The underside of a vacuum gripper for cartons: this plate closes the suction chamber above it and spreads the suction over 35 check valves. Positions are from its centre.

- Chamber: 346 x 276 mm. M3 threads at x = 0, ±74 and ±148 with y = ±134, and at x = ±169 with y = ±45. Inside an 11 mm rim, 3 mm ribs divide it into 5 x 3 closed pockets, and all of them must share one vacuum.
- Check valves: seven by five, 45 mm apart along x and 51 mm along y. Each snaps into a 6 mm hole in a 2 mm wall, is 12 mm across and stands 8 mm up inside.
- A foam pad, 332 x 262 mm, is glued underneath; nothing may stick out there except the valves' tips.
- Suction up to 80 kPa; a 20 kg carton hangs below.
- Keep it light: the arm carries it. Make 300 a year.

The valves want a 2 mm wall, but a 2 mm sheet this size would bow. So the plate is 14 mm thick 6061-T6, milled out from above into five channels, 324 x 48 mm and 12 mm deep, with 3 mm ribs between them. Suction bends the floor between two ribs with 0.08 × 48² / (2 × 2²) = 23 N/mm², before the valve holes. About 1.1 kg remains.

Each channel runs under the chamber's cross ribs and so links the pockets along x. The chamber's long ribs fall across the opening of a channel, not on a rib, which links the rows as well. Where ribs cross, they bear on each other.

A groove 2.7 mm wide and 1.5 mm deep holds a 2 mm O-ring, squeezed by a quarter. It runs inside the fourteen screws, so these clamp metal on metal and need no seals. Their heads sink 5 mm into the underside, clear of the foam. Only the plate's four sides are powder coated. Its top and underside are masked and stay bare: a coat of some 0.08 mm would lie between the clamped faces, narrow the valves' 6 mm holes to 5.84 mm and thicken their 2 mm wall to 2.16 mm, so that they might not snap in.

The model, in FreeCAD:

```python
"""Valve plate. z = 0 on its underside. The gasket lies in a groove inside the screws, so that these clamp metal."""

import FreeCAD as App
import Part
from FreeCAD import Vector

CLEARANCE = {2.5: 2.9, 3: 3.4, 4: 4.5, 5: 5.5, 6: 6.6, 12: 13.5}
COUNTERBORE = {3: 6, 4: 8, 5: 9.5, 6: 11, 12: 22}
EDGE_BREAK = 0.4  # on the cut edges that a hand meets
PAD_LENGTH = 346
PAD_WIDTH = 276
PAD_CORNER = 3
VALVE_PLATE = 14
PAD_RIM = 11
PAD_SCREW_IN = 4
PAD_RIB = 3
PAD_POCKET_ROUND = 8
PLATE_FLOOR = 2
PAD_GROOVE = 2.7
PAD_GROOVE_DEPTH = 1.5
PAD_GROOVE_IN = 8.5
VALVES = (7, 5)
VALVE_PITCH = (45, 51)
VALVE = 6


def drill(shape, places, diameter, depth):
    """Holes from the underside up."""
    return shape.cut([Part.makeCylinder(diameter / 2, depth, Vector(x, y, 0)) for x, y in places])


def rounded_box(length, width, radius, height, z=0, at=(0, 0)):
    box = Part.makeBox(length, width, height, Vector(at[0] - length / 2, at[1] - width / 2, z))
    return box.makeFillet(radius, [e for e in box.Edges if e.BoundBox.ZLength > height / 2])


def grid(counts, pitches):
    return [((i - (counts[0] - 1) / 2) * pitches[0], (k - (counts[1] - 1) / 2) * pitches[1]) for i in range(counts[0]) for k in range(counts[1])]


PAD_ROOM = (PAD_LENGTH - 2 * PAD_RIM, PAD_WIDTH - 2 * PAD_RIM)
CHANNEL = VALVE_PITCH[1] - PAD_RIB
PAD_SCREWS = grid((5, 2), ((PAD_LENGTH - 50) / 4, PAD_WIDTH - 2 * PAD_SCREW_IN)) + grid((2, 2), (PAD_LENGTH - 2 * PAD_SCREW_IN, 90))


def groove_line(more=0):
    """Length, width and corner of the middle of the O-ring's groove, or of a line that much outside it."""
    inset = PAD_GROOVE_IN - more
    return PAD_LENGTH - 2 * inset, PAD_WIDTH - 2 * inset, PAD_POCKET_ROUND + PAD_RIM - inset


PAD_SCREW_SEAT = 5

part = rounded_box(PAD_LENGTH, PAD_WIDTH, PAD_CORNER, VALVE_PLATE)
part = part.makeChamfer(EDGE_BREAK, [e for e in part.Edges if e.BoundBox.ZLength < VALVE_PLATE / 2])
outer, inner = (rounded_box(*groove_line(side * PAD_GROOVE / 2), PAD_GROOVE_DEPTH, VALVE_PLATE - PAD_GROOVE_DEPTH) for side in (1, -1))
part = part.cut(outer.cut(inner))
part = part.cut([rounded_box(PAD_ROOM[0], CHANNEL, PAD_POCKET_ROUND, VALVE_PLATE, PLATE_FLOOR, at) for at in grid((1, VALVES[1]), VALVE_PITCH)])
part = drill(part, grid(VALVES, VALVE_PITCH), VALVE, PLATE_FLOOR)
part = drill(part, PAD_SCREWS, CLEARANCE[3], VALVE_PLATE)
part = drill(part, PAD_SCREWS, COUNTERBORE[3], PAD_SCREW_SEAT)

result = part
Part.show(result)
```
